Design the airtight box that holds a 3 litre dust bag in a robot's docking station. Measured from the centre of the well floor that it stands on, with y backwards, it has 120 mm of width between two water tanks, 172 mm of depth and 250 mm of height, of which a loose lid with foam seal and grip takes 14. At the floor the depth is only 167 mm, and two ribs 8 mm high leave 115 mm of width. The lid's lip reaches 5 mm into the box, 0.3 mm inside its walls. A 34 mm dust hose comes up through the floor at y = +55 and the bag's card collar, with a 36.8 mm hole, must slip on above it; a suction motor draws from below at y = -17 through a foam ring 60 mm outside and 42 inside; 2.9 mm screws come from below at x = ±44, y = -69 and +31. A blocked hose may bring 15 kPa of suction, the bag must not be drawn onto the motor's inlet, and the yearly need is 60,000.

Suction decides the walls. At 15 kPa a 160 × 230 mm side of 3 mm ABS sees about 0.44 × 0.015 × 160² / 3² = 19 MPa and bows inward by roughly 4 mm, away from the tanks, if all its edges are built in. But the corners can turn and the lid's lip only props the rim. Hinged edges would give 0.47 × 0.015 × 160² / 3² = 20 MPa and 0.08 × 0.015 × 160⁴ / (2200 × 3³) = 13 mm, so the bow lies between 4 and 13 mm. ABS bears that stress, and only the soft bag is in the way. So the box is a plain 3 mm moulding, 114 × 166 mm, with 0.6° of draft and a 2 mm rim flange that widens the seat for the lid's seal.

The hose pushes from below into a 33.2 mm seat, 11 mm deep, inside a boss that rises 16 mm from the floor. Outside, the boss is 37.1 mm across at its root and 36.5 at its tip, so the collar's 36.8 mm hole slips over the tip and ends snug where the collar lies, 8 mm above the floor. A 38 mm root, 2 mm of wall round the hose, would keep the bag off: the hole would be 0.6 mm too small at the tip and 0.9 where the collar lies. The slimmer boss still has 1.8 mm of wall round the seat.

The motor draws through five slots, 4 mm wide, inside the foam ring. Four ribs 7.4 mm high hold the bag off them, so air can reach the slots along the floor. The slots give about 530 mm², less than the hose's 707; I accept that restriction to keep the bag out.

The screw bosses are blind, so they don't leak.

The part in build123d (millimetres):

```python
"""Bag box. The hose enters through a socket in its floor; the motor draws through a grille, from which ribs keep the bag.

The origin is the station's: the centre of the well floor lies at (0, 117, 264.4).
"""

from math import radians, tan
from build123d import *

def both(*spots):
    """The spots, then their mirror images in x."""
    return [*spots, *((-x, *rest) for x, *rest in spots)]


WALL = 2.4
DRAFT = 1.0
TALL_DRAFT = 0.6
SCREW = dict(d=2.9, boss=6.2, pilot=2.4, depth=7.8, clear=3.3)
WELL_LOW = 262
WELL_FLOOR = WELL_LOW + WALL
WELL_Y = 117
BAG_INLET_AT = (0, 172)
HOSE_D = 34
HOSE_SEAT = 33.2
SUCTION_AT = (0, 100)
BOX_W, BOX_D, BOX_TOP, BOX_SCREWS = 114, 166, 498, both((44, 48), (44, 148))
BOX_WALL = 3
BOX_CORNER = 10
BOX_FLOOR = WELL_FLOOR + BOX_WALL


def rect(x0, x1, y0, y1, r=0):
    with BuildSketch() as sketch:
        with Locations(((x0 + x1) / 2, (y0 + y1) / 2)):
            RectangleRounded(abs(x1 - x0), abs(y1 - y0), r) if r else Rectangle(abs(x1 - x0), abs(y1 - y0))
    return sketch.sketch


def plate(w, h, r=0, at=(0, 0)):
    return rect(at[0] - w / 2, at[0] + w / 2, at[1] - h / 2, at[1] + h / 2, r)


def discs(d, spots=((0, 0),)):
    with BuildSketch() as sketch:
        with Locations(*(spot[:2] for spot in spots)):
            Circle(d / 2)
    return sketch.sketch


def prism(profiles, z0, z1, taper=DRAFT, plane=Plane.XY):
    """Solids that have the profiles at z0 and narrow by the draft toward z1."""
    way, start, solids = plane.z_dir * (1 if z1 > z0 else -1), plane.offset(z0), []
    for profile in profiles if isinstance(profiles, list) else [profiles]:
        for face in profile.faces():
            solid = Solid.extrude(start * face, way * abs(z1 - z0))
            sides = [side for side in solid.faces() if abs(side.normal_at().dot(way)) < 0.5]
            solids.append(solid.draft(sides, Plane(start.origin, z_dir=way), taper) if taper else solid)
    return solids


def pad(*args, **words):
    add(prism(*args, **words))


def pocket(*args, **words):
    add(prism(*args, **words), mode=Mode.SUBTRACT)


def pilot_pins(spots, top, way=-1, screw=SCREW, plane=Plane.XY, depth=None, proud=0):
    mouth = screw["pilot"] + 2 * proud * tan(radians(TALL_DRAFT))
    return prism(discs(mouth, spots), top - way * proud, top + way * (depth or screw["depth"]), TALL_DRAFT, plane)


def pilots(*args, **words):
    """Blind holes for thread-forming screws."""
    add(pilot_pins(*args, **words), mode=Mode.SUBTRACT)


def box_plan(inset=0):
    return plate(BOX_W - 2 * inset, BOX_D - 2 * inset, BOX_CORNER - inset, (0, WELL_Y))


floor = BOX_FLOOR
with BuildPart() as box:
    pad(box_plan(), BOX_TOP, WELL_FLOOR, TALL_DRAFT)
    pad(box_plan(-2), BOX_TOP, BOX_TOP - BOX_WALL)
    pocket(box_plan(BOX_WALL), BOX_TOP, floor, TALL_DRAFT)
    pad([plate(1.8, 104, 0, at) for at in both((10.5, 96), (28, 96))], floor - 1, floor + 7.4)
    pad(discs(HOSE_D + 3.1, [BAG_INLET_AT]), floor - 1, floor + 16)  # the bag's collar, with a hole of 36.8, slips over it
    pocket(discs(HOSE_SEAT, [BAG_INLET_AT]), floor + 8, WELL_FLOOR, -TALL_DRAFT)
    pocket(discs(HOSE_D - 4, [BAG_INLET_AT]), floor + 16, floor + 8)
    pocket([plate(4, length, 1.9, (x, SUCTION_AT[1])) for x, length in ((-14, 20), (-7, 32), (0, 36), (7, 32), (14, 20))], floor, WELL_FLOOR)
    pad(discs(SCREW["boss"], BOX_SCREWS), floor - 1, floor + 7.4)
    pilots(BOX_SCREWS, WELL_FLOOR, 1)

result = box.part
```
